We need a cover for the front of a robot's base plate, between its column and the labware blocks docked there. Datum: the plate's front corner, u along the 172 mm docking edge, v square to it across the plate, heights from the bench.

The plate's top is at 10.5 mm. Blocks 53 mm high are pulled by magnets against the plate's edges at v = 0 and u = 0. The cover must not hold them off, and its top should be level with theirs. The column's front face stands 77 mm behind the corner, turned 40° from the docking edge, and leans back 9°.

The plate offers M4 clearance holes at (53.3, 23.1), (147.1, 22.8) and (8.5, 81.7), and a 32 x 64 mm window centred at (23, 40), turned 5°. The robot's hand sweeps above 95 mm.

There is no working load. It is wiped with 70% ethanol. We build 150 a year, with little money for tooling.

A hard mould would not pay at 150 a year, so the foot is vacuum-cast in polyurethane in a silicone mould, then painted.

It stands 42.5 mm high on the plate, which brings its top level with the blocks. Both docking sides are set back 0.5 mm, so a block meets the plate's magnets first. The rear is cut at the column's 9° lean and leaves a 0.4 mm gap.

A solid casting would be heavy and thick. A pocket in the middle alone would leave a block of some 40 x 37 x 42 mm at the far end of the docking edge, and about 20 mm or more beside and behind the well. Polyurethane this thick heats up as it cures, then shrinks and leaves sinks in the painted faces. So the whole foot is hollowed from below, to walls of 3.5 mm and a 3 mm roof. The hollow leans with the rear face, an undercut that silicone gives way to. Over the plate's window lies an open well, 32 x 62 mm and 20 mm deep; the hollow below it leaves a 3 mm floor. A recess 2 mm deep runs beside the well, and two small ridges stand 3 mm above the top.

The screws enter posts 11 mm across. Each has a 5.1 mm hole, 9 mm deep, for a threaded insert that is glued in, because cast polyurethane does not melt round a hot one. A 4 mm bore, cast round a steel pin, runs on up to the roof and thins the post's wall to 3.5 mm.

Two places stay thicker. Above the well's floor, the walls toward the docking sides are 4 to 9 mm thick. In the rear corner beside the third post, about 12 mm stays solid, because a pocket there would be too narrow for a silicone core. A slight sink may show there, and is filled before painting.

The part in OpenSCAD (millimetres):

```openscad
// Foot housing. The plate's front corner lies at DOCK, not at the origin;
// u is turned DOCK_TURN degrees counterclockwise from x. z = 0 is the bench.

$fn = 96;

eps = 0.01;
GLUE = 0.1;
PLATE_T = 10;
MAT_T = 1.5;
MAT_RECESS = 1;
SOLE = MAT_T - MAT_RECESS;
DECK = SOLE + PLATE_T;
DOCK = [16, -150];
DOCK_TURN = 40;
DOCK_LONG = 172;
WELL = [23, 40];  // in the dock's frame
WELL_TURN = 5;
WELL_SIZE = [32, 64];
FOOT_SCREWS = [[42, -98], [114, -38], [-30, -82]];
FOOT_TOP = 53;
FOOT_DEPTH = 38;
FOOT_FILLET = 1;
WALL = 3;
SIDE = 3.5;  // walls round the hollow underside
POST_D = 11;
COLUMN_Y = 73;  // reach of the column's skirt at the deck
ARC_STEPS = 24;

function unit(v) = v / norm(v);

function dock(u, v) = DOCK + [u * cos(DOCK_TURN) - v * sin(DOCK_TURN),
                              u * sin(DOCK_TURN) + v * cos(DOCK_TURN)];

// Arc around corner p between its neighbours, moved inwards by inset.
function corner_arc(before, p, after, r, inset) =
    let (a = unit(before - p),
         b = unit(after - p),
         half = acos(a * b) / 2,
         centre = p + unit(a + b) * r / sin(half),
         side = sign(cross(-a, b)),  // 1 for outer corners, -1 for inner ones
         start = atan2(-a[1], -a[0]) - side * 90,
         sweep = side * (180 - 2 * half))
    [for (i = [0 : ARC_STEPS])
        let (t = start + sweep * i / ARC_STEPS)
        centre + (r - side * inset) * [cos(t), sin(t)]];

// Points of an outline from counterclockwise [x, y, radius] corners.
function outline(corners, inset = 0) =
    let (n = len(corners), xy = [for (c = corners) [c[0], c[1]]])
    [for (i = [0 : n - 1])
        each corner_arc(xy[(i + n - 1) % n], xy[i], xy[(i + 1) % n], corners[i][2], inset)];

module at_dock() {
    translate(DOCK) rotate(DOCK_TURN) children();
}

module at_well() {
    at_dock() translate(WELL) rotate(WELL_TURN) children();
}

module block(xs, ys, zs) {
    translate([xs[0], ys[0], zs[0]])
        cube([xs[1] - xs[0], ys[1] - ys[0], zs[1] - zs[0]]);
}

// Upright prism with its top edge filleted.
module filleted_prism(corners, bottom, top, r) {
    layers = concat([[bottom, 0]],
                    [for (a = [0 : 7.5 : 90]) [top - r + r * sin(a), r * (1 - cos(a))]]);
    n = len(outline(corners));
    m = len(layers);
    polyhedron(
        points = [for (layer = layers)
                     for (p = outline(corners, layer[1])) [p[0], p[1], layer[0]]],
        faces = concat(
            [[for (j = [0 : n - 1]) j]],
            [[for (j = [n - 1 : -1 : 0]) (m - 1) * n + j]],
            [for (i = [0 : m - 2]) for (j = [0 : n - 1])
                let (k = (j + 1) % n)
                [i * n + j, (i + 1) * n + j, (i + 1) * n + k, i * n + k]]),
        convexity = 6);
}

// Room for the column, leaning with its skirt.
module skirt(grow = 0) {
    translate([0, -COLUMN_Y - 0.4 - grow, DECK])
        rotate([-9, 0, 0])
            block([-45 - grow, 32 + grow], [0, 20], [-5, FOOT_TOP]);
}

// Plan of the hollow underside, less the posts and any children.
module hollow(plan) {
    offset(r = 1.5) offset(delta = -1.5)
        difference() {
            offset(delta = -SIDE) polygon(outline(plan));
            for (p = FOOT_SCREWS)
                translate(p) circle(d = POST_D);
            // the third post runs on into the rear corner
            hull()
                for (p = [FOOT_SCREWS[2], dock(4, 97)])
                    translate(p) circle(d = POST_D);
            children();
        }
}

module foot() {
    plan = [
        concat(dock(0.5, 0.5), 1.5),
        concat(dock(DOCK_LONG - 0.5, 0.5), 2),
        concat(dock(189, FOOT_DEPTH), 7),
        concat(dock(72, FOOT_DEPTH), 45),
        [10, -67, 40],
        concat(dock(0.5, 101), 2)
    ];
    w = WELL_SIZE[0] / 2;
    l = WELL_SIZE[1] / 2;
    rim = FOOT_TOP + 3;

    difference() {
        union() {
            filleted_prism(plan, DECK, FOOT_TOP, FOOT_FILLET);

            // lip behind the well, which trims its front
            at_well()
                translate([0, 0, FOOT_TOP - 2])
                    linear_extrude(rim - FOOT_TOP + 2)
                        polygon([[-4, l - 3], [w - 1, l - 3], [w, l - 2], [w, l + 1], [-4, l + 1]]);
        }

        // hollow underside: beneath the well's floor, then up round the well
        difference() {
            translate([0, 0, DECK - eps]) {
                linear_extrude(30 - DECK + eps)
                    hollow(plan);
                linear_extrude(FOOT_TOP - DECK - WALL + eps)
                    hollow(plan)
                        at_well()
                            translate([-40, -50])
                                square([40 + w + SIDE, 50 + l - 2 + SIDE]);
            }
            skirt(SIDE);
        }

        at_well() {
            // well and the shallow recess beside it
            translate([0, l - 2, 0])
                rotate([90, 0, 0])
                    linear_extrude(2 * l - 2)
                        polygon([[-w, 30 + WALL], [w, 30 + WALL],
                                 [w, rim + eps], [-w - 12, rim + eps],
                                 [-w - 12, FOOT_TOP - 2], [-w, FOOT_TOP - 2]]);
        }

        skirt();

        for (p = FOOT_SCREWS)
            translate([p[0], p[1], DECK - eps]) {
                cylinder(d = 5 + GLUE, h = 9 + eps);
                cylinder(d = 4, h = FOOT_TOP - DECK - WALL + eps);  // thins the post
            }
    }

    at_dock() block([6, 44], [0.5, 5], [FOOT_TOP - 2, rim]);
}

foot();
```
